Design the body of a one-ton hand press: it ties ram to anvil and bolts to a bench. Measure y from the rear edge, z from the bench, x from mid-plane.

- Cross shaft: axis y 200, z 234.5. Journals 35 mm (from x −56) and 22 mm (to x +46); thrust on both end faces. Its 34 mm pinion, which reaches in to x +14, enters from −x.
- Ram: 25 mm square, vertical, axis y 225. A strip 18 × 60 mm, needing 3.5 mm of depth, presses its +x side through two M6 screws, z 234.5 ± 16.
- Front cover: 60 × 70 mm at y 238.5, four M6 bolts at x ±22, z 234.5 ± 26. A second such strip, in the cover, presses the ram rearward.
- Anvil: 90 mm disc on z 54, 8 mm pin at y 196. With it off, the ram passes below.
- Two M8 bench bolts.

Load: 9.8 kN between ram and anvil. Throat at least 80 mm from the ram axis. Foot within 290 × 130 mm. Oily workshop; 4,000 a year.

The load opens the throat, so the tension side decides the shape. Grey iron EN-GJL-250, sand-cast, suits the volume and lets journals run in the bare metal.

A flange 96 mm wide and up to 12 mm thick faces the throat, 90 mm from the ram axis. Behind it a 10 mm web thickens to 15 mm at its rear edge, which is in compression. Under the throat the base carries 9.8 kN × 90 mm = 882 N·m. A solid keel 56 mm wide takes it, led in by a 7.5 mm cove; most of the rest of the base is cored out.

The seat is two raised pads, so little is milled. A fork 34 mm wide, open to the front, passes the ram. The bench bolts clamp through solid posts, each tied to the keel by a 16 mm rib that feeds it as it freezes.

The 35 mm bore runs in past the pinion's place, and a drill cone then leads the small journal into its 22 mm bore. Sides have 2° of draft from the middle plane.

The model, in build123d:

```python
"""Frame."""

from math import radians, tan
from build123d import *

M6 = 6
M6_DRILL = 5
DRAFT, STOCK, CAST_R = 2, 3, 3
BASE_L, BASE_W, BASE_H, CORNER_R = 255, 117, 48, 14
RELIEF_Y, RELIEF_H, SLOPE = (53, 201), 12, 6
SEAT_Y, SEAT_Z, REAR_PAD_Y, FRONT_PAD_Y = 143, 54, (147, 160), 191
WEB_T, RIM_T, RIM_W = 10, 15, 13
CROWN, CROWN_R, CROWN_FROM = (128, 200), 98.5, 35
BACK_LEAN, BACK_L, HEEL_Z, KNEE_R = 8, 110, 55, 20
THROAT_Y, THROAT_Z, THROAT_R = 135, 200, 67
ARCH_Y, ARCH_Z = THROAT_Y + THROAT_R, THROAT_Z - THROAT_R
FLANGE_T, FLANGE_W, FLANGE_TIP_W, FLANGE_TAPER_Y = 12, 96, 64, 150
SHAFT_Y, SHAFT_Z = 200, 234.5
HEAD_W, HEAD_H, HEAD_REAR_Y, BARREL_R, BARREL_W = 60, 71, 196, 34, 49
WHEEL_BOSS_R, WHEEL_BOSS_X = 21, 46
LEVER_BOSS_R, LEVER_BOSS_X = 26, -56
GUSSET_AT, GUSSET_R, GUSSET_X = (188.5, 210.5), 6.5, -37  # between the lever boss and the flange
BENCH_D, BENCH_X, BENCH_Y = 10, 31, 81  # for M8 bench bolts
BENCH_HOLES = [(-BENCH_X, BENCH_Y), (BENCH_X, BENCH_Y)]
FORK_W, FORK_Y, FORK_R = 34, 209, 8  # the ram passes through it
WALL, DECK_T, RIB_T = 7, 8, 9  # the base is cored out from below
KEEL_W, KEEL_Y, KEEL_Z = 56, (65, 120, 155, 205), 2  # the middle rib swells to a solid keel under the throat
COVE_R, COVE_W, COVE_Z = 7.5, 76, 53.5  # leads the pull of the flange into the keel
POST_D = 18  # the bench bolts clamp through solid posts
POST_RIB_T = 16  # a rib joins each post to the keel, which feeds it as the iron freezes
MODULE = 2.5
TEETH = 11
SHIFT = 0.5
PITCH_R = MODULE * TEETH / 2
PLAY = 0.05
BREAK = 0.5
BIG_BORE = 35
SMALL_BORE = 22
BORE_STEP_X, REAM_STOCK, DRILL_POINT = 15, 0.5, 118  # the drill's cone leads the small journal into its bore
ANVIL_Y = 196
PIN_HOLE = 9
RAM_W = 25
RAM_BACK_Y = SHAFT_Y + PITCH_R + (SHIFT - 1) * MODULE
WEAR_W, WEAR_L, WEAR_T, WEAR_R = 18, 60, 2.5, 3.5  # one in front of the ram and one beside it
WEAR_ROOM = WEAR_T + 1
POCKET_W = WEAR_W + 0.4
SIDE_POCKET_L = WEAR_L + 2.5
CHANNEL_X, CHANNEL_Y = -RAM_W / 2 - PLAY, RAM_BACK_Y - PLAY  # the flank and the floor that the adjusters push the ram against
CHANNEL_W, FACE_GAP = RAM_W + 0.5, 1
FACE_Y = RAM_BACK_Y + RAM_W + FACE_GAP
BOLTS = [(x, z) for x in (-22, 22) for z in (-26, 26)]
BOLT_TAP = 16
BOLT_DRILL = 20
ADJUSTERS = (-16, 16)
SIDE_Y, NUT_PAD_D, NUT_PAD_X = FACE_Y - POCKET_W / 2, 14, 32
ON = (Align.CENTER, Align.CENTER, Align.MIN)


def on_face(x, z, out):
    """A place on the front of the head, with z forward."""
    return Location((x, FACE_Y + out, SHAFT_Z + z), (-90, 0, 0))


def on_cheek(x, z):
    return Pos(x, SIDE_Y, SHAFT_Z + z) * Plane.YZ.location


def symmetric(*half):
    """The corners of an outline, from those of its right half."""
    return [*half, *[(-x, y) for x, y in reversed(half)]]


def drafted(sketch, to, start=0, angle=DRAFT):
    """A side outline, drawn out of the parting plane with draft."""
    plane = Plane.YZ.offset(start)
    prism = Solid.extrude(plane * sketch.face(), (to - start, 0, 0))
    return prism.draft(prism.faces().filter_by(Plane.YZ, reverse=True), plane, angle)


def half_base():
    over = STOCK + BASE_W / 2 * tan(radians(DRAFT))
    (a, b), (c, d), top = RELIEF_Y, REAR_PAD_Y, SEAT_Z + over
    with BuildSketch() as side:
        Polygon((0, -over), (a - SLOPE, -over), (a, RELIEF_H), (b, RELIEF_H), (b + SLOPE, -over), (BASE_L, -over),
                (BASE_L, top), (FRONT_PAD_Y, top), (FRONT_PAD_Y - SLOPE, BASE_H), (d + SLOPE, BASE_H), (d, top),
                (c, top), (c - SLOPE, BASE_H), (0, BASE_H), align=None)
        fillet([v for v in side.vertices() if 0 < v.Y < SEAT_Z and v.X > 1], CAST_R)
    with BuildPart() as base:
        add(drafted(side, BASE_W / 2))
        ends = base.faces().sort_by(Axis.X)[-1].edges().sort_by(Axis.Y)
        fillet([ends[0], ends[-1]], CORNER_R)
    return base.part


def half_web():
    """The web with its thickened rear edge."""
    with BuildSketch() as side:
        with BuildLine():
            crown = CenterArc(CROWN, CROWN_R, CROWN_FROM, 180 - CROWN_FROM - BACK_LEAN)
            middle = CenterArc((ARCH_Y, ARCH_Z), THROAT_R + FLANGE_T / 2, 92, 88)
            Polyline(crown @ 1, crown @ 1 + (crown % 1) * BACK_L, (0, HEEL_Z), (0, BASE_H / 2), ((middle @ 1).X, BASE_H / 2), middle @ 1)
            Line(middle @ 0, crown @ 0)
        make_face()
        fillet([v for v in side.vertices().sort_by(Axis.X)[:3] if v.Y > BASE_H], KNEE_R)
    with BuildSketch() as panel:
        with BuildLine():
            crown = CenterArc(CROWN, CROWN_R - RIM_W, 0, 180 - BACK_LEAN)
            Polyline(crown @ 1, crown @ 1 + (crown % 1) * BACK_L, (0, 0), ((crown @ 0).X, 0), crown @ 0)
        make_face()
        fillet(panel.vertices().sort_by(Axis.X)[1], KNEE_R)
    with BuildPart() as web:
        add(drafted(side, RIM_T / 2))
        add(drafted(panel, RIM_T / 2 + 1, WEB_T / 2, -45), mode=Mode.SUBTRACT)
        ramps = web.faces().filter_by(lambda f: 0.5 < f.normal_at().X < 0.9)
        foot, *_, brow = ramps.edges().group_by(Axis.X, tol_digits=2)
        fillet(foot + brow, CAST_R + 1)
    return web.part


def half_flange():
    """The wide flange at the throat, which carries the tension."""
    with BuildSketch() as side:
        with BuildLine():
            front = CenterArc((ARCH_Y, ARCH_Z), THROAT_R, 90, 90)
            rear = CenterArc((ARCH_Y, ARCH_Z), THROAT_R + FLANGE_T, 90, 90)
            Polyline(front @ 1, (THROAT_Y, BASE_H / 2), (THROAT_Y - FLANGE_T, BASE_H / 2), rear @ 1)
            Line(front @ 0, rear @ 0)
        make_face()
    with BuildPart() as flange:
        add(drafted(side, FLANGE_W / 2))
        with BuildSketch():
            with BuildLine():
                taper = TangentArc((FLANGE_W / 2, FLANGE_TAPER_Y), (FLANGE_TIP_W / 2, ARCH_Y + 1), tangent=(0, 1))
                Polyline(taper @ 1, (FLANGE_W, ARCH_Y + 1), (FLANGE_W, FLANGE_TAPER_Y), taper @ 0)
            make_face()
        extrude(amount=SHAFT_Z, mode=Mode.SUBTRACT)
        fillet([e for e in flange.edges() if e.center().X > FLANGE_TIP_W / 2 and e.length > FLANGE_T], CAST_R - 0.5)
    return flange.part


def half_cove():
    """Over the keel, a round fills the valley between the flange and the rear pad."""
    back, foot, toe, pad = THROAT_Y - WALL, THROAT_Y - 0.1, REAR_PAD_Y[0] - SLOPE / 2, REAR_PAD_Y[0]
    low, high, top = BASE_H - WALL, SEAT_Z + STOCK + 1, COVE_Z + 2 * COVE_R
    with BuildSketch() as side:
        Polygon((back, top), (back, low), (pad + WALL, low), (pad + WALL, high), (pad, high), (toe, COVE_Z), (foot, COVE_Z), (foot, top), align=None)
        for y, radius in ((foot, COVE_R), (toe, CAST_R - 0.5)):
            fillet(side.vertices().sort_by_distance((y, COVE_Z))[0], radius)
    return drafted(side, COVE_W / 2)


def half_head(radius, length, pads=()):
    """One cheek of the head with its boss for the shaft, about the shaft's axis."""
    with BuildSketch() as cheek:
        with Locations((HEAD_REAR_Y - SHAFT_Y, 0)):
            RectangleRounded(FACE_Y + STOCK + 1 - HEAD_REAR_Y, HEAD_H, 1.5 * CAST_R, align=(Align.MIN, Align.CENTER))
    with BuildSketch() as boss:
        Circle(radius + BARREL_W / 2 * tan(radians(DRAFT)))
    with BuildPart() as head:
        add(drafted(cheek, HEAD_W / 2))
        fillet(head.faces().sort_by(Axis.X)[-1].edges(), CAST_R)
        add(drafted(boss, length + STOCK), rotation=(180, 0, 0))
        fillet(head.edges(Select.NEW), CAST_R)
        for z in pads:
            with Locations(Location((HEAD_W / 2 - 1, SIDE_Y - SHAFT_Y, z), (0, 90, 0))):
                Cone(NUT_PAD_D / 2, NUT_PAD_D / 2 - 1, NUT_PAD_X + STOCK + 1 - HEAD_W / 2, align=ON)
            fillet(head.edges(Select.NEW), CAST_R - 1)
        with BuildSketch():  # the blend from boss to barrel
            with Locations((BARREL_W / 2 + CAST_R - 0.1, radius + CAST_R - 0.2)):
                Rectangle(CAST_R, CAST_R, align=Align.MAX)
                Circle(CAST_R, mode=Mode.SUBTRACT)
        revolve(axis=Axis.X)
    return head.part


def bench_posts():
    with BuildPart() as posts:
        with Locations((-BENCH_X, BENCH_Y, -STOCK)):
            Cone(POST_D / 2, POST_D / 2 + BASE_H * tan(radians(DRAFT)), BASE_H, align=ON)
        mirror(about=Plane.YZ)
    return posts.part


def frame_casting():
    """The frame's outside as cast, with stock on feet, posts, pads, boss ends and the front of the head."""
    with BuildSketch() as barrel:
        with Locations((SHAFT_Y, SHAFT_Z)):
            Circle(BARREL_R)
    with BuildSketch() as gusset:
        Circle(GUSSET_R)
    with BuildPart() as throat:
        add(drafted(barrel, BARREL_W / 2))
        fillet(throat.faces().sort_by(Axis.X)[-1].edges(), CAST_R)
        add(half_flange())
        fillet([e for e in throat.edges(Select.NEW) if e.center().Y < HEAD_REAR_Y], CAST_R + 1)
    with BuildPart() as frame:
        add(half_base())
        add(half_web())
        fillet(frame.edges(Select.NEW), CAST_R + 0.5)
        fillet(frame.edges().sort_by_distance((BASE_W / 2, RELIEF_Y[0], BASE_H))[0], CAST_R)
        add(throat.part)
        fillet(frame.edges(Select.NEW), CAST_R)
        add(half_cove())
        mirror(about=Plane.YZ)
        with BuildSketch(Plane.XZ.offset(2 * SLOPE - RELIEF_Y[0])):  # the belly between the feet, of which the core leaves the keel
            Polygon(*symmetric((KEEL_W / 2 + WALL, KEEL_Z), (BASE_W / 2 - WALL, RELIEF_H + SLOPE)), align=None)
        extrude(amount=RELIEF_Y[0] - RELIEF_Y[1] - 4 * SLOPE)
        with Locations((0, SHAFT_Y, SHAFT_Z)):
            add(half_head(WHEEL_BOSS_R, WHEEL_BOSS_X, ADJUSTERS))
            add(half_head(LEVER_BOSS_R, -LEVER_BOSS_X), rotation=(0, 180, 0))
        with Locations((0, *GUSSET_AT)):
            add(drafted(gusset, -GUSSET_X), rotation=(0, 180, 0))
        add(bench_posts())
    return frame.part


def base_hollows():
    """What the core forms: the fork, and four pockets that leave the keel, and ribs under the web, under the flange and to the posts."""
    below = Plane.XY.offset(-2 * STOCK)
    with BuildPart() as hollows:
        with BuildSketch(below) as pockets:
            with Locations((0, BASE_L / 2)):
                RectangleRounded(BASE_W - 2 * WALL, BASE_L - 2 * WALL - 2, CORNER_R - WALL)
                Rectangle(RIB_T, BASE_L, mode=Mode.SUBTRACT)
            with Locations((0, THROAT_Y - FLANGE_T / 2)):
                Rectangle(BASE_W, WALL, mode=Mode.SUBTRACT)
            with Locations((0, BENCH_Y)):
                Rectangle(2 * BENCH_X, POST_RIB_T, mode=Mode.SUBTRACT)
            with Locations((0, BASE_L)):
                RectangleRounded(FORK_W + 2 * WALL, 2 * (BASE_L - FORK_Y + WALL), FORK_R + WALL, mode=Mode.SUBTRACT)
            Polygon(*symmetric(*zip((RIB_T / 2, KEEL_W / 2, KEEL_W / 2, PIN_HOLE / 2 + WALL), KEEL_Y)), align=None, mode=Mode.SUBTRACT)
            offset(amount=-CAST_R - 1)
            offset(amount=CAST_R + 1)
        extrude(amount=BASE_H - DECK_T + 2 * STOCK, taper=1)
        add(bench_posts(), mode=Mode.SUBTRACT)
        fillet(hollows.edges(Select.NEW).filter_by(Plane.XY, reverse=True), CAST_R + 1)
        fillet(hollows.edges().group_by(Axis.Z)[-1], CAST_R)
        with BuildSketch(below) as fork:
            with Locations((0, BASE_L)):
                RectangleRounded(FORK_W, 2 * (BASE_L - FORK_Y), FORK_R)
                Rectangle(FORK_W + 2 * WALL, BASE_L - FORK_Y, align=(Align.CENTER, Align.MIN))
            fillet(fork.vertices().sort_by_distance((0, BASE_L))[:2], 2 * CAST_R)
        extrude(amount=SEAT_Z + 4 * STOCK)
    return hollows.part


with BuildPart() as frame:
    add(frame_casting())
    add(base_hollows(), mode=Mode.SUBTRACT)
    # feet, anvil seat, boss ends and the front of the head
    split(bisect_by=Plane.XY)
    with Locations((0, SEAT_Y, SEAT_Z)):
        Box(2 * BASE_W, BASE_L, 3 * STOCK, align=(Align.CENTER, Align.MIN, Align.MIN), mode=Mode.SUBTRACT)
    with Locations((WHEEL_BOSS_X + STOCK, SHAFT_Y, SHAFT_Z), (LEVER_BOSS_X - STOCK, SHAFT_Y, SHAFT_Z)):
        Cylinder(BARREL_R, 2 * STOCK, rotation=(0, 90, 0), mode=Mode.SUBTRACT)
    with Locations((0, FACE_Y, SHAFT_Z)):
        Box(BASE_W, RAM_W, 2 * HEAD_H, align=(Align.CENTER, Align.MIN, Align.CENTER), mode=Mode.SUBTRACT)
    # ram channel, with a pocket for the side wear plate
    with Locations((CHANNEL_X, CHANNEL_Y, SHAFT_Z)):
        Box(CHANNEL_W, 2 * RAM_W, 2 * HEAD_H, align=(Align.MIN, Align.MIN, Align.CENTER), mode=Mode.SUBTRACT)
    with BuildSketch(Plane(on_face(RAM_W / 2 + WEAR_ROOM, 0, 0))):
        RectangleRounded(RAM_W / 2, SIDE_POCKET_L, WEAR_R, align=(Align.MAX, Align.CENTER))
    extrude(amount=-POCKET_W, mode=Mode.SUBTRACT)
    # shaft bores
    with Locations(Plane((LEVER_BOSS_X, SHAFT_Y, SHAFT_Z), z_dir=(-1, 0, 0))):
        CounterBoreHole(SMALL_BORE / 2, BIG_BORE / 2, BORE_STEP_X - LEVER_BOSS_X)
        with Locations((0, 0, LEVER_BOSS_X - BORE_STEP_X)):
            CounterSinkHole(SMALL_BORE / 2, (BIG_BORE - REAM_STOCK) / 2, SMALL_BORE / 2, DRILL_POINT)
    # threads for the face plate and the side adjusters
    with Locations(*[on_face(x, z, 0) for x, z in BOLTS]):
        CounterBoreHole(M6_DRILL / 2, M6 / 2, BOLT_TAP, BOLT_DRILL)
    with Locations(*[on_cheek(NUT_PAD_X + STOCK, z) for z in ADJUSTERS]):
        CounterBoreHole(M6 / 2, NUT_PAD_D / 2 + BREAK, STOCK, NUT_PAD_X)
    # bench holes and the anvil's pin hole
    with BuildSketch():
        with Locations(*BENCH_HOLES):
            Circle(BENCH_D / 2)
        with Locations((0, ANVIL_Y)):
            Circle(PIN_HOLE / 2)
    extrude(amount=SEAT_Z, mode=Mode.SUBTRACT)

result = frame.part
```
